The rear end of a 19-inch rack console needs a lid over its switching electronics that also keeps the two side channels square. Measured from the centre plane (x), the front of the rack ears (y, rearward) and the frame's underside (z), the channels' outer faces are at x=±221. They offer M3 threads from the side at z=25.5, y=392 and 508, and from above at x=±212, y=410 and 503, where the seats are at z=42.5.

Another cover ends at y=384.5 with its top at z=43.5, and the two should run flush. Beside it the channels' top tabs, from x=±209 to ±221, end at y=385, with their tops at the same height. Under this seam lies a beam between the channels, whose flat top at z=41.5 reaches back to y=397. The electronics tray, up to z=42.2, slides out rearward past y=517 and must stay free. Its sides and its rear wall, which fills y=516 to 517 between x=±200, reach that height; what stands between them ends at z=31.2. The rack opening is 450 wide and the unit above begins at z=44.1. It carries only handling loads, in dry indoor air, and 3,000 are needed yearly.

Squareness calls for screws in two directions, so the cover is a U: a top from y = 385.3 to 517 and two sides down to z = 0.5. With 1 mm DC01 the top fills z = 42.5 to 43.5. It sits on the seats, lines up with the cover ahead and leaves 0.3 mm over the electronics tray's sides, near the seats.

The sides stand 0.3 mm off the channels for powder and folding scatter. That makes the cover 444.6 mm wide, 2.7 mm a side inside the rack opening. Both ends stay open, the rear one below a lip, so the tray can leave to the rear.

A plain top is wrong at both ends. Between the seats, 424 mm apart, it sags under its own weight by 0.4 mm if the screws hold its sides rigid, and by 1.9 mm if they let them turn. That uses up the 0.3 mm, and the returning tray's rear wall catches the cover's edge 1 mm short of home. So between x = ±201 the top ends at y = 515.5, 0.5 mm ahead of that wall, in a lip 398 mm wide, folded down to z = 33.5. The lip cuts the sag there to about 0.1 mm, and leaves 2.2 mm over what stands between the tray's sides. The front edge would still hang 0.3 to 0.5 mm below the cover ahead, so a strip of 1 mm foam tape, stuck under it along the beam, fills the gap and carries it. In front, a top that begins at y = 385 butts against the channels' tabs, with no room for powder, so this one begins at y = 385.3.

Laser cutting and three folds make it, with powder coating afterwards. Eight countersinks, four above and four at the sides, bring the M3 heads flush. They stay bare, so that the screws also bond the cover to the frame.

The part in CadQuery (millimetres):

```python
"""Module cover."""

import cadquery as cq

SIDES = (-1, 1)
T = 1.0
THICK = 1.5
GAP = 0.3  # a side between nested shells, for their powder and the brake's scatter
CLEAR = 3.4
SINK = 4.8
TOP = 43.5
CHANNEL_X = 219.5
BODY_X = CHANNEL_X + THICK
COVER_X = BODY_X + GAP + T
SEAM_Y = 385
FRONT_Y = SEAM_Y + GAP  # clear of the channels' tabs; the foam tape goes under this edge
MODULE_Y1 = 517
SIDE_SCREW_Z = 25.5  # the height of the threads at the sides
BOTTOM = 0.5
LIP_X, LIP_Y, LIP_Z = 199, 515.5, 33.5  # half its width, its rear face and its lower edge
NOTCH_X, NOTCH_Y = LIP_X + 2, LIP_Y - 2 * T - 0.5  # room for the tray's rear wall, and bend reliefs beside the lip

TOP_SCREWS = [(s * 212, y) for s in SIDES for y in (SEAM_Y + 25, MODULE_Y1 - 14)]
SIDE_SCREWS = [(y, 0) for y in (SEAM_Y + 7, MODULE_Y1 - 9)]


def block(half_width, top, radius):
    """A box over the length of the cover, with its two long top edges rounded."""
    return (
        cq.Workplane("XY", origin=(0, FRONT_Y, BOTTOM))
        .box(2 * half_width, MODULE_Y1 - FRONT_Y, top - BOTTOM, centered=(True, False, False))
        .edges("|Y and >Z")
        .fillet(radius)
    )


def lip_block(rear, top, radius):
    """A box over the width of the lip, with its top rear edge rounded."""
    return (
        cq.Workplane("XY", origin=(0, NOTCH_Y, LIP_Z))
        .box(2 * LIP_X, rear - NOTCH_Y, top - LIP_Z, centered=(True, False, False))
        .edges(">Y and >Z")
        .fillet(radius)
    )


def sunk(body, plane, points, depth=3):
    return (
        body.copyWorkplane(cq.Workplane(plane))
        .pushPoints(points)
        .cskHole(CLEAR, SINK, 90, depth=depth)
    )


cover = block(COVER_X, TOP, 2 * T).cut(block(COVER_X - T, TOP - T, T))
notch = cq.Workplane("XY", origin=(0, NOTCH_Y, TOP)).box(2 * NOTCH_X, 10, 3 * T, centered=(True, False, True))
lip = lip_block(LIP_Y, TOP, 2 * T).cut(lip_block(LIP_Y - T, TOP - T, T))
cover = cover.cut(notch).union(lip)
cover = sunk(cover, cq.Plane(origin=(0, 0, TOP), xDir=(1, 0, 0), normal=(0, 0, 1)), TOP_SCREWS)
for s in SIDES:
    side = cq.Plane(origin=(s * COVER_X, 0, SIDE_SCREW_Z), xDir=(0, 1, 0), normal=(s, 0, 0))
    cover = sunk(cover, side, SIDE_SCREWS)

result = cover
```
